- Job: tie the two mast posts of a driverless stacker together at the top, and carry a sensor tray behind them.
- Datum: the posts' rear faces (x = 0, rearward), the truck's centre (y = 0), and the underside of the head plate (z = 0).
- Posts: 16MnCr5, flanges 15 mm thick, outer faces at y = ±284. The carriage runs in front of x = 0; the chains reach back to x = 1.5.
- Head plate: 12 mm thick, welded on top. It holds two lifting eyes at x = 55, from which the 1,000 kg truck may hang.
- Tray: about 8 kg. Its upright face lies at x = 78, with M6 screws at y = ±80 and ±200, z = -48.
- A grommet for a 26 mm hole sits at y = 140, z = -36.
- A limit switch and its lead reach back to x = 70 between the posts.
- Indoors, painted with the frame. 300 a year.

The beam has to join the posts yet leave 70 mm free behind them for the switch. A straight plate across the posts would cut through that room. I bend one strip of 6 mm S235 into a U, 568 mm wide over its legs and 78 mm deep, so its inside face lies at x = 72.

Laser cutting makes the four 6.6 mm screw holes and the 26 mm cable hole in the flat. Two bends of 14 mm outside radius finish it, and no corner needs a weld.

The strip is 100 mm high. With the truck hung from its eyes, each leg takes 4.9 kN at 55 mm from the post. That gives 270,000 / 10,000 = 27 MPa at the weld, without counting the head plate. The tray adds little. S235 is therefore enough, and it welds readily to the plate. The posts are 16MnCr5, with a carbon equivalent of about 0.54, and can harden and crack beside a weld. They must be preheated to about 150 °C and welded with low-hydrogen filler.

CAD program (build123d, mm):

```python
"""Head beam, in the truck's coordinates: the brief's datum lies at x = 196, y = 0, z = 1983."""

import math
from build123d import *

POST_X = 141
POST_Y = 284
POST_W = 110
POST_REAR = POST_X + POST_W / 2
HEAD_Z = 1983
BEAM_T, BEAM_X, BEAM_H = 6, 274, 100
TRAY_SCREW_Y = (-200, -80, 80, 200)
TRAY_SCREW_Z = 1935
LIDAR_Z = 1915
X = Vector(1, 0, 0)
Z = Vector(0, 0, 1)
CUT = Mode.SUBTRACT


def aim(point, way, across=None):
    """A place at point whose z axis looks along way."""
    return Location(Plane(origin=point, z_dir=way, x_dir=across))


def peg(d, z0, z1, *places, mode=Mode.ADD):
    """Round bars from z0 to z1 along the z axis of each place."""
    with Locations(*[(p if isinstance(p, Location) else Pos(*p)) * Pos(0, 0, (z0 + z1) / 2) for p in places or [(0, 0)]]):
        Cylinder(d / 2, abs(z1 - z0), mode=mode)


def track(start, heading, steps, left=0):
    """Edges of a line of straights (a length) and arcs (angle, radius), shifted to its left."""
    way = X.rotate(Axis.Z, heading)
    at, edges = Vector(*start) + Z.cross(way) * left, []
    for step in steps:
        if isinstance(step, tuple):
            centre = at + Z.cross(way) * (math.copysign(step[1], step[0]) - left)
            edges.append(Edge.make_three_point_arc(*[centre + (at - centre).rotate(Axis.Z, step[0] * k / 2) for k in range(3)]))
            way = way.rotate(Axis.Z, step[0])
        else:
            edges.append(Edge.make_line(at, at + way * step))
        at = edges[-1] @ 1
    return edges


def strip(path, t, left=0):
    """Section of a bent sheet of thickness t that lies on the left of a track."""
    a, b = track(*path, left), track(*path, left + t)
    return Face(Wire([*a, Edge.make_line(a[-1] @ 1, b[-1] @ 1), *b, Edge.make_line(b[0] @ 0, a[0] @ 0)]))


def bent(path, t, w0, w1, plane=Plane.XY, left=0):
    extrude(plane.offset(w0) * strip(path, t, left), amount=w1 - w0, dir=plane.z_dir)


BEAM_PATH = (POST_REAR, -POST_Y), 0, [BEAM_X - POST_REAR - 14, (90, 14), 2 * POST_Y - 28, (90, 14), BEAM_X - POST_REAR - 14]
LIDAR_SOCKET_Z = 32
LIDAR_WAY = (140, LIDAR_Z + LIDAR_SOCKET_Z, 26)  # its grommet passes the M12 plug

with BuildPart() as beam:
    bent(BEAM_PATH, BEAM_T, HEAD_Z - BEAM_H, HEAD_Z)
    peg(6.6, -BEAM_T, 0, *[aim((BEAM_X, y, TRAY_SCREW_Z), X) for y in TRAY_SCREW_Y], mode=CUT)
    peg(LIDAR_WAY[2], -BEAM_T, 0, aim((BEAM_X, *LIDAR_WAY[:2]), X), mode=CUT)

result = beam.part
```
